A high-vacuum pump waits in storage and on the lab bench with its inlet tube open and pointing up. This part keeps dust out until the pump is fitted.

- The tube has a Ø52 mm bore and is Ø62 mm outside. Its flat end face is the datum.
- A greased O-ring stands 0.8 mm proud of the tube's outside, from 4 to 8 mm below the end face. Nothing may touch it.
- Cover the bore and the whole end of the tube, and centre itself there.
- It comes off by hand, without a tool. It holds no vacuum and carries only its own weight.
- A rotor runs at 75,000 rpm below the bore, so no flakes, rust or fibres may fall in.
- It may stand up to 30 mm above the end face.
- Rooms are dry, at 5 to 35 °C.
- 1,200 are needed a year.

A skirt round the outside of the tube would soon reach the greased O-ring, so the cap locates in the bore instead. It is a flat plate with a round boss pressed 2 mm down from it.

The boss is Ø51.6 mm at the plate, which leaves 0.2 mm a side in the Ø52 bore. Its flank slopes at 45° to Ø47.6, so the cap still finds the bore when put down 2 mm off centre.

The plate is an octagon, which straight punch cuts can make. Its flats reach 0.4 mm beyond the Ø62 tube, more than the boss's play, so the end stays covered. Its corners reach 3 mm beyond and give fingertips an edge to lift.

I punch and emboss it from 0.8 mm 3003-H14 aluminium. This alloy is soft enough for the boss, whose flank thins to about 0.6 mm. It needs no coating that could flake and doesn't rust. Tumbling takes off the burrs.

The part in build123d (millimetres):

```python
"""Dust cap, drawn upside down: the boss points up, and the plate's face at z = 0.8 rests on the tube's end."""

from build123d import *

CAP_R, CAP_T, CAP_BOSS, CAP_BOSS_H = 34, 0.8, 47.6, 2


def turned(profile, *grooves):
    with BuildPart() as piece:
        with BuildSketch(Plane.XZ):
            Polygon(*profile, align=None)
            for groove in grooves:
                Polygon(*groove, align=None, mode=Mode.SUBTRACT)
        revolve(axis=Axis.Z)
    return piece.part


top, slant = CAP_BOSS / 2, CAP_BOSS / 2 + CAP_BOSS_H
with BuildPart() as cap:
    with BuildSketch():
        RegularPolygon(CAP_R, 8)
        Circle(slant, mode=Mode.SUBTRACT)
    extrude(amount=CAP_T)
    add(turned([(0, CAP_BOSS_H), (top, CAP_BOSS_H), (slant, 0), (slant, CAP_T), (top, CAP_BOSS_H + CAP_T), (0, CAP_BOSS_H + CAP_T)]))

result = cap.part
```
